A lithium pouch cell rides in a ball that gets thrown. Design the piece that keeps it on its tray. Datum: tray surface z = 0, cell centre x = y = 0.

The cell measures 37 mm in x, 69 mm in y and 5.5 mm thick, on a foam pad pressed to 2 mm. Three 1.2 mm leads, 2 mm apart, leave its +y end at x = 14, z = 3. The tray is 2 mm thick, with 2.2 mm holes at x = ±21, y = 0. Two 6.4 mm bosses at y = ±42 end at z = 6.3, with pilot holes for 2.9 × 9.5 mm screws. Ribs stand at x = ±25.9 and y = ±45.7, and a board lies at z = 28.5.

In the worst landing the cell pushes away from the tray with 200 N. A pouch swells with age. The works are on show, so the piece should be clear. 10,000 a year.

The cell must be held without being pinched, so I put a cage over it: clear polycarbonate, moulded, with 2.3 mm walls and 0.4 mm play round the cell at the tray. Its roof lies at z = 7.5, which is the cell plus the pressed pad, so the foam keeps it from rattling.

A 26 × 56 mm window leaves the pouch's middle free to swell. The rim still overlaps a centred cell by at least 5.5 mm all round, 5 mm of it flat. The pouch is pushed against the window's lower edge in a landing and bulges past it with age, and a sharp edge could cut it, so this one is rounded by 0.5 mm.

Ears 3.5 mm thick rest on the two bosses, and 6 mm of each screw goes in. Its point takes over 2 mm of that, so some 3.5 mm bites fully; at 100 N a screw, the plastic round it sees about 3 MPa of shear. With 200 N spread along the cell, the cage bends like a beam between its screws: 100 × 42 − 100 × 17 = 2,500 N mm. Its two L-shaped sides have about 95 mm³ of section modulus, so they see some 26 MPa, under half of yield.

Two 2 mm pegs locate the cage in the tray, and a 6.6 mm notch lets the leads out. Everything draws along z. Under each ear only the tool half that leaves downward can form the end wall's outer face, and if that leaned in toward the roof like the rest, the tool would catch by 0.11 mm. So these 17 mm wide strips lean 1° the other way, from 2.3 mm thick at the tray to 2.5 mm under the ear, and no slide is needed.

CAD program (CadQuery, mm):

```python
"""Cradle. A cage that goes over the cell; z = 0 lies on the tray."""

import math
import cadquery as cq

DRAFT = 1
BORE_DRAFT = 0.6
HOLE_29 = 3.2
CELL = (37, 69, 5.5)
CELL_PLAY = 0.4
PAD_FITTED = 2
CRADLE_WALL, CRADLE_WINDOW, CRADLE_BOSS_D = 2.3, (26, 56), 6.4
CRADLE_SCREW_AT, CRADLE_EAR, CRADLE_EAR_WIDTH = 42, 3.5, 17
CRADLE_ROOM = PAD_FITTED + CELL[2]
CRADLE_HEIGHT = CRADLE_ROOM + CRADLE_WALL
CRADLE_ROUND = 0.5  # on the window's lower edge, where the pouch bears
PEG_D, PEG_LENGTH, PEG_SPAN, PEG_PAD_D = 2, 1.8, 42, 4
LEAD_X, LEAD_Z, LEAD_GAP = 14, 3, 6.6


def slope(angle):
    return math.tan(math.radians(angle))


CRADLE_EARS = [(0, side * CRADLE_SCREW_AT) for side in (1, -1)]
CRADLE_PEGS = [(side * PEG_SPAN / 2, 0) for side in (1, -1)]


def peg(diameter, start, end, draft):
    """A round along z that has its diameter at start and grows by the draft toward end."""
    return ring((0, start), (diameter / 2, start), (diameter / 2 + abs(end - start) * slope(draft), end), (0, end))


def ring(*corners):
    """The body of revolution about z of an outline of (radius, z) corners."""
    return cq.Workplane("XZ").polyline(corners).close().revolve(360, (0, 0, 0), (0, 1, 0))


def locating_peg(base):
    """A chamfered peg that points to -z from the height base."""
    tip = -PEG_LENGTH
    return ring((0, base), (0, tip), (PEG_D / 2 - 0.3, tip), (PEG_D / 2, tip + 0.3), (PEG_D / 2, base))


def lead_notch():
    return (
        cq.Workplane(origin=(LEAD_X, CELL[1] / 2 + CELL_PLAY, 0))
        .rect(LEAD_GAP, 4 * CRADLE_WALL)
        .extrude(LEAD_Z + 0.9, taper=3 * DRAFT)
    )


def rounded_block(size_x, size_y, radius, base, height):
    """A drafted block with round corners that stands on the height base."""
    outline = cq.Sketch().rect(size_x, size_y).vertices().fillet(radius)
    return cq.Workplane(origin=(0, 0, base)).placeSketch(outline).extrude(height, taper=DRAFT)


width, length = (size + 2 * CELL_PLAY for size in CELL[:2])
end, ear_under = length / 2 + CRADLE_WALL, CRADLE_HEIGHT - CRADLE_EAR
lean = ear_under * slope(DRAFT)

part = (
    rounded_block(width + 2 * CRADLE_WALL, length + 2 * CRADLE_WALL, CRADLE_WALL + 0.8, 0, CRADLE_HEIGHT)
    .faces(">Z")
    .edges()
    .fillet(CRADLE_WALL)
)
part = part.union(
    rounded_block(
        CRADLE_EAR_WIDTH, 2 * CRADLE_SCREW_AT + CRADLE_BOSS_D, CRADLE_BOSS_D / 2, ear_under, CRADLE_EAR
    )
)
# Under the ears the end walls lean outward toward the roof, so that the lower tool half can leave
part = part.union(
    cq.Workplane("YZ")
    .polyline([(-end, 0), (end, 0), (end + lean, ear_under), (-end - lean, ear_under)])
    .close()
    .extrude(CRADLE_EAR_WIDTH / 2, both=True)
)
for x, y in CRADLE_PEGS:
    part = part.union(peg(PEG_PAD_D, 0, CRADLE_WALL, -DRAFT).translate((x, y, 0)))
    part = part.union(locating_peg(0).translate((x, y, 0)))

part = part.cut(rounded_block(width, length, 0.8, 0, CRADLE_ROOM))
part = part.cut(rounded_block(*CRADLE_WINDOW, 4, CRADLE_ROOM, CRADLE_WALL))
# The window's edges in the roof's underside
part = part.edges(
    cq.selectors.BoxSelector(
        (-CRADLE_WINDOW[0] / 2 - 1, -CRADLE_WINDOW[1] / 2 - 1, CRADLE_ROOM - 0.1),
        (CRADLE_WINDOW[0] / 2 + 1, CRADLE_WINDOW[1] / 2 + 1, CRADLE_ROOM + 0.1),
        boundingbox=True,
    )
).fillet(CRADLE_ROUND)
part = part.cut(lead_notch())
for x, y in CRADLE_EARS:
    part = part.cut(peg(HOLE_29, 0, CRADLE_HEIGHT, BORE_DRAFT).translate((x, y, 0)))

result = part
```
